- Job: a wafer pod docks against the closed door of a load port. This seal shuts in the dirty outer face of the pod's door, so that its dust stays between the two doors.
- Port door: 365 x 307 mm with 20 mm corner radii. A ledge 6.5 mm wide runs round its edge, 3 mm behind the door's front plane. Inside the ledge stands a face plate of 352 x 294 mm with 13.5 mm corners.
- Pod: the outer face of its door stops in the front plane of the port door.
- Window: its edge lies 3 mm outside the port door all round, and the door passes through it at each opening.
- Force: the docking drive is limited to 50 N for the safety of fingers. At least 19 N of that must remain for vacuum cups, friction and cable drag.
- Surroundings: clean air at 15 to 30 °C, wiped with diluted alcohol. The seal is renewed yearly.
- Quantity: 300 a year.

Only 50 N is available for docking and 19 N of it is spoken for, so the seal may push back with about 31 N. That calls for very soft foam. The ring is 6 mm wide and covers about 7,750 mm². At 4 kPa that makes 31 N; a grade twice as stiff would need 62 N and stop the drive. The foam's real push is to be tested.

The closed gap over the ledge is 3 mm. Foam 4.5 mm thick stands 1.5 mm proud of the face plate and is squeezed by a third.

The outer edge follows the door's outline, which keeps the full 3 mm to the window. The inner edge stays 0.5 mm off the face plate.

The seal is die-cut from self-adhesive EPDM foam in one closed ring, so there is no butt joint through which dust could pass. A steel-rule die is a modest tool for 300 flat rings a year. The adhesive back bonds to the ledge without screws or wet glue.

The part in build123d (millimetres):

```python
"""Door seal. Shuts in the pod door's dirty outer face. Soft EPDM foam: squeezed by a third, at 4 kPa, it takes 31 N of the 50 that the dock drive may push with."""

from build123d import *

CUT = Mode.SUBTRACT
DOOR_W, DOOR_H, DOOR_R = 365, 307, 20
SEAL_BAND = 6
SEAL_T = 4.5


def window(us, vs, radius):
    """Takes a rounded rectangle out of a sketch."""
    with Locations((sum(us) / 2, sum(vs) / 2)):
        RectangleRounded(abs(us[1] - us[0]), abs(vs[1] - vs[0]), radius, mode=CUT)


def span(size, middle=0):
    return middle - size / 2, middle + size / 2


with BuildPart() as seal:
    with BuildSketch(Plane.XZ):
        RectangleRounded(DOOR_W, DOOR_H, DOOR_R)
        window(span(DOOR_W - 2 * SEAL_BAND), span(DOOR_H - 2 * SEAL_BAND), DOOR_R - SEAL_BAND)
    extrude(amount=SEAL_T)

result = seal.part
```
